- A track sprocket has a plastic toothed core, bolted between a steel hub flange and an aluminium disc. The bolts would crush the plastic, which creeps; this piece has to carry their clamp instead.
- Flange face and disc face are 48 mm apart.
- Bolts: M8, six per sprocket on a 68 mm circle. The core's holes are 12.2 mm.
- Tightening: 10 N m, about 6.3 kN a bolt.
- Drive torque: up to 160 N m, passed from core to bolts.
- Mud and water.
- Twelve per vehicle, 144 a year.

It has to be stiff, thin and rust-free, so I saw it from stainless 304 tube, 12 mm outside with a 1.5 mm wall. The 9 mm bore passes the M8 bolt, and the outside slips into the core with 0.2 mm of play. The length is 48 mm, the distance between the metal faces.

The ring's area is 49.5 mm², so 6.3 kN presses it with about 126 MPa, against a yield strength near 200. That is why the bolts must stay at 10 N m: a usual 25 N m for M8 would bring over 300 MPa and shorten the tube.

The sleeve also widens the bolt in the plastic. The full torque puts 160 / 0.034 / 6 = 784 N on each. Over 12 x 48 mm that is 1.4 MPa, which the core bears for good.

The part in CadQuery (millimetres):

```python
"""Hub sleeve."""

import cadquery as cq

SPROCKET_FACES = (30, 46)
BARREL_FLANGE_T = 12
HUB_SLEEVE_D = 12
SLEEVE_WALL = 1.5

bore = HUB_SLEEVE_D - 2 * SLEEVE_WALL
outside = HUB_SLEEVE_D
thickness = 2 * SPROCKET_FACES[0] - BARREL_FLANGE_T

result = (
    cq.Workplane("XY")
    .circle(outside / 2)
    .circle(bore / 2)
    .extrude(thickness)
)
```
